Each finger of a prosthetic hand pivots on a housing that also holds its worm drive. 800 a year, all four alike.
- Datum: knuckle axis; x to the fingertip, y to the back, z along the axis.
- Knuckle: two bushes, 5.5 outside x 1.9 long. The finger's cheeks are 10.6 apart.
- Wheel: 4 wide, 9.95 tip radius. A link's fork, 6.3 wide, straddles it and turns on a 2 mm pin at (-2.35, -4.07).
- Worm axis: y = 12.6. Worm 8.4 across; nose bush 4.5 across, x 4.25 to 6.5; thrust bearing 9 across, x -9.7 to -5.7.
- Gland: M10 x 0.75, 10.18 pilot, flange against x = -15.9. Behind it hangs a 12 mm motor.
- Frame: face at y = 2, between ribs 13.1 apart; M2.5 screws at x = -17.5 and -24.5.
- A cover's M2 screw enters either side at (-13.3, 4.2).
- Load: 1.0 N m in use; 4.4 N m once in a while, with 490 N of worm thrust.

Worm and wheel must keep their 12.6 mm centres under 490 N of thrust, so both axes are bored in one solid piece. I mill it from 7075, which is light and strong enough for walls this thin.

The front is 10.4 mm wide, 0.1 mm clear of each finger cheek. A 6.6 mm slot takes the wheel and the link's fork and leaves two 1.9 mm lugs, as long as the bushes. Behind x = -8 the body widens to 13 mm, which leaves 1.5 mm beside the M10 thread that carries the thrust. The thinnest wall, about 0.6 mm, lies beside the front of the thrust bearing.

The bore steps down from the gland's end to the nose, so bush, worm and gland all go in from behind on one centre line. The foot is 4.3 mm thick and passes 0.3 mm under the motor, with two M2.5 threads. The M2 hole runs right through, so the same housing serves at either edge of the hand.

CAD program (FreeCAD, mm):

```python
"""Drive housing."""

import math
import FreeCAD as App
import Part
from FreeCAD import Vector

LEAD_IN = 0.3
BOND = 0.03
MODULE = 0.6
TEETH = 30
WORM_PITCH_D = 7.2
WHEEL_R = MODULE * TEETH / 2
CENTRES = WHEEL_R + WORM_PITCH_D / 2
WORM_ROOM_D, WORM_ROOM_END = 8.8, 4.25
NOSE_BUSH_D = 4.5
NOSE_END = 6.5
THRUST_ROOM_END = -5.2
GLAND_THREAD = 10
GLAND_PITCH = 0.75
GLAND_SEAT = -15.9
PILOT_D = 10.2
PILOT_DEPTH = 2.2
GLAND_TAPPED_TO = -8.5
BUSH_D = 5.5
PIN_D = 2
PIN_HOLE = PIN_D + BOND
HOUSING_W, HOUSING_LUG_R, LINK_LUG_R, SLOT_W = 10.4, 4.2, 2.3, 6.6
HOUSING_REAR_W, HOUSING_STEP, SLOT_END, SLOT_FLOOR, SLOT_CORNER_R = 13, -8, -10.6, 9.3, 2.6
FOOT_BOTTOM, FOOT_TOP, FOOT_END, FOOT_SCREWS = 2, 6.3, -27.5, (-17.5, -24.5)
SIDE_SCREW = (-13.3, 4.2)
ANCHOR_R = 4.7
ANCHOR_ANGLE = -120


def polar(radius, angle, centre=(0, 0)):
    return centre[0] + radius * math.cos(math.radians(angle)), centre[1] + radius * math.sin(math.radians(angle))


def tangent(point, centre, radius, side):
    """Where a line from point touches a circle; side 1 is anticlockwise of the point, seen from the centre."""
    du, dv = point[0] - centre[0], point[1] - centre[1]
    return polar(radius, math.degrees(math.atan2(dv, du) + side * math.acos(radius / math.hypot(du, dv))), centre)


def arc(*points):
    return Part.Arc(*[Vector(u, v, 0) for u, v in points]).toShape()


def barrel(x0, x1, width):
    """A length of the envelope along x, with a round back."""
    a, b = Vector(x0, CENTRES, -width / 2), Vector(x0, CENTRES, width / 2)
    back = Part.Arc(a, Vector(x0, CENTRES + width / 2, 0), b).toShape()
    sides = Part.makePolygon([b, Vector(x0, -CENTRES, width / 2), Vector(x0, -CENTRES, -width / 2), a])
    return Part.Face(Part.Wire([back] + sides.Edges)).extrude(Vector(x1 - x0, 0, 0))


def pin_bore(at, d, width):
    """Along z through a part of that width, with a lead-in on both faces."""
    tools = [Part.makeCylinder(d / 2, width, Vector(*at, -width / 2))]
    for s in (-1, 1):
        tools.append(Part.makeCone(d / 2 + LEAD_IN, d / 2, LEAD_IN, Vector(*at, s * width / 2), Vector(0, 0, -s)))
    return tools


def drive_bore(end):
    """The stepped bore for gland, thrust bearing and worm, from the gland's seat toward +x."""
    core, step = GLAND_THREAD - GLAND_PITCH, GLAND_SEAT + PILOT_DEPTH
    steps = [(GLAND_SEAT, step, PILOT_D), (step, GLAND_TAPPED_TO, GLAND_THREAD), (GLAND_TAPPED_TO, THRUST_ROOM_END, core),
             (THRUST_ROOM_END, WORM_ROOM_END, WORM_ROOM_D), (WORM_ROOM_END, end, NOSE_BUSH_D)]
    return [Part.makeCylinder(d / 2, x1 - x0, Vector(x0, CENTRES, 0), Vector(1, 0, 0)) for x0, x1, d in steps]


ANCHOR = polar(ANCHOR_R, ANCHOR_ANGLE)

top, knee = CENTRES + HOUSING_REAR_W, (-9, FOOT_BOTTOM)
throat = (2.4, 4.8)
side = ANCHOR_ANGLE + math.degrees(math.acos((HOUSING_LUG_R - LINK_LUG_R) / ANCHOR_R))
corners = [polar(HOUSING_LUG_R, 35), throat, (NOSE_END, 6.9), (NOSE_END, top), (GLAND_SEAT, top), (GLAND_SEAT, FOOT_TOP), (FOOT_END, FOOT_TOP),
           (FOOT_END, FOOT_BOTTOM), knee, tangent(knee, ANCHOR, LINK_LUG_R, 1)]
link_end, lug_start = polar(LINK_LUG_R, side, ANCHOR), polar(HOUSING_LUG_R, side)
edges = Part.makePolygon([Vector(u, v, 0) for u, v in corners]).Edges
edges += [
    arc(corners[-1], polar(LINK_LUG_R, -90, ANCHOR), link_end),
    Part.LineSegment(Vector(*link_end, 0), Vector(*lug_start, 0)).toShape(),
    arc(lug_start, polar(HOUSING_LUG_R, 0), corners[0]),
]
profile = Part.Face(Part.Wire(edges))
profile.translate(Vector(0, 0, -HOUSING_REAR_W))
housing = profile.extrude(Vector(0, 0, 2 * HOUSING_REAR_W))
for corner, radius in ((throat, 1.6), (knee, 2.1)):
    housing = housing.makeFillet(radius, [e for e in housing.Edges if e.CenterOfMass.distanceToPoint(Vector(*corner, 0)) < 1e-3])

# round backs of nose and barrel
envelope = barrel(FOOT_END, HOUSING_STEP, HOUSING_REAR_W).fuse(barrel(HOUSING_STEP, NOSE_END, HOUSING_W)).removeSplitter()
housing = housing.common(envelope)

slot = Part.makeBox(2 * NOSE_END - SLOT_END, 2 * SLOT_FLOOR, SLOT_W, Vector(SLOT_END, -SLOT_FLOOR, -SLOT_W / 2))
slot = slot.makeFillet(SLOT_CORNER_R, [e for e in slot.Edges
                                       if abs(e.CenterOfMass.x - SLOT_END) < 1e-3 and abs(e.CenterOfMass.y) < 1e-3])

tools = [slot]
tools += drive_bore(NOSE_END)
tools += pin_bore((0, 0), BUSH_D, HOUSING_W)
tools += pin_bore(ANCHOR, PIN_HOLE, HOUSING_W)
tools.append(Part.makeCylinder(2 / 2, HOUSING_REAR_W, Vector(*SIDE_SCREW, -HOUSING_REAR_W / 2)))
for x in FOOT_SCREWS:
    tools.append(Part.makeCylinder(2.5 / 2, FOOT_TOP - FOOT_BOTTOM, Vector(x, FOOT_BOTTOM, 0), Vector(0, 1, 0)))
for tool in tools:
    housing = housing.cut(tool)

result = housing.removeSplitter()
Part.show(result)
```
